- Carries trays of blanks along the floor of a storage robot's welded frame. Three lie side by side; 36 are needed a year.
- Datum: front end and centreline. It rests on 40 mm cross tubes centred at 20, 960 and 1,900 mm.
- Its rear end meets the upright face of another tube at 2,820 mm. That face spans 30 to 70 mm above the other tubes' tops. At least 20 mm of flat joint height is wanted, and the bearer must stay below the face's top.
- On the outer two, locating pins with 5.02 mm shanks stand at 240, 940, 1,080, 1,780, 1,920 and 2,620 mm.
- A cover sheet is held to all three by M4 screws at 34 and 144 mm.
- Load: 470 N of trays and blanks spread along the middle one, or a person's 1,000 N step between supports.
- Dry workshop.

The rear joint sets the height. A 60 mm tube overlaps the end face by 30 mm, 24 mm of it flat, and stays 10 mm below its top. I use S235 tube, 60 × 40 × 4 mm, sawn to 2,820 mm and painted with the frame.

A 1,000 N step in a 940 mm span gives 235 Nm. With a section modulus of about 10,700 mm³ that is 22 MPa, so strength is ample. The 4 mm wall also gives the M4 screws a thread without nuts inside a closed tube.

The six pin seats are both drilled and reamed to 4.98 mm after welding, since a reamer follows the hole it finds. So weld shrinkage does not shift the trays. All three bearers get the same holes. The middle one leaves its pin seats empty, which saves a second drawing.

The part in CadQuery (millimetres):

```python
"""Tray bearer. The origin is at the middle of its length and height: the front end is at y = -1410, and z points up."""

import cadquery as cq

LEAD_IN = 0.3
TIGHT = 0.02


def row(count, pitch, middle=0):
    return [middle + (k - (count - 1) / 2) * pitch for k in range(count)]


TUBE, TUBE_R = 40, 6
BAY = 940
FRAME_L = 3 * BAY + TUBE
BEARER_H = 60
BEARER_WALL = 4
BEARER_L = FRAME_L - TUBE
POCKETS = (7, 12)
POCKET_PITCH = (72, 70)
TRAY_L = POCKETS[1] * POCKET_PITCH[1]
TRAY_YS = row(3, TRAY_L, FRAME_L / 2)
TRAY_PINS = row(2, 700)
TRAY_PIN_SHANK = (5, 7)
APRON_Y = 89
APRON_SCREWS = row(2, 110)


def tube(length, w, h, wall, r):
    bore = (
        cq.Workplane("XY")
        .box(w - 2 * wall, length, h - 2 * wall)
        .edges("|Y")
        .fillet(r - wall)
    )
    return cq.Workplane("XY").box(w, length, h).edges("|Y").fillet(r).cut(bore)


pin_d = TRAY_PIN_SHANK[0] - TIGHT
front = (0, -BEARER_L / 2, BEARER_H / 2)

bearer = (
    tube(BEARER_L, TUBE, BEARER_H, BEARER_WALL, TUBE_R)
    .faces(">Z")
    .workplane(origin=front)
    .pushPoints([(0, y + s) for y in TRAY_YS for s in TRAY_PINS])
    .cskHole(pin_d, pin_d + 2 * LEAD_IN, 90, depth=BEARER_WALL)
    .faces(">Z")
    .workplane(origin=front)
    .pushPoints([(0, APRON_Y + y) for y in APRON_SCREWS])
    .hole(4, depth=BEARER_WALL)
)

result = bearer
```
